- Closes the top of a small motor housing that stands in the water duct of a toy submarine.
- Datum: the housing's upper face, on the motor's axis.
- Housing: ABS, mouth 6.5 mm, outside 8.5 mm at that face.
- Inside: the motor's rear end is 5.1 mm down. Two 0.6 mm wires leave sideways through a 1.7 mm hole centred 3.4 mm down.
- Outside: water flows past in a 15 mm duct, and grille bars cross it 2.6 mm above the datum on the axis, and 2 mm above the housing's rim.
- Goes on after the propeller has been pressed onto the motor's shaft, with the motor held through this mouth; never opened again.
- Water pressure 5 kPa, leak test 10 kPa.
- 100,000 a year.

The load is tiny: 5 kPa on a 6.5 mm mouth is 0.17 N. What matters is a reliable joint and free flow round the outside.

ABS matches the housing, so solvent cement welds the two. A spigot of 6.4 mm diameter centres the cap and leaves 0.05 mm all round for cement. It reaches 1 mm down, clear of the wires' hole, whose upper edge lies 2.5 mm down. An 8.4 mm flange adds a flat ring of joint and stays within the housing's outline, so it takes nothing from the duct.

The top is 1 mm thick with its rim bevelled by 0.5 mm, which leaves 1.1 to 1.6 mm to the bars for the water. The spigot is hollowed from below, so the middle is only 1.1 mm thick and doesn't sink. The mould is a plain two-part one, parted at the flange's seat.

CAD program (CadQuery, mm):

```python
"""Pod cap. z = 0 is the face that lies on the pod."""

import cadquery as cq

GLUE = 0.05  # bond line
RIB = 1.0  # thickness of the top, and the flange's width beyond the spigot
LEAD_IN = 0.3
DIVE_MOTOR_D = 6
POD_MOUTH = DIVE_MOTOR_D + 0.5

r = POD_MOUTH / 2 - GLUE
cap = (
    cq.Workplane("XZ")
    .polyline(
        [
            (0, -0.1),
            (r - 1.3, -0.1),
            (r - 1.2, -1),
            (r - LEAD_IN, -1),
            (r, LEAD_IN - 1),
            (r, 0),
            (r + RIB, 0),
            (r + RIB, 0.5),
            (r + RIB - 0.5, RIB),
            (0, RIB),
        ]
    )
    .close()
    .revolve(360, (0, 0), (0, 1))
)

result = cap
```
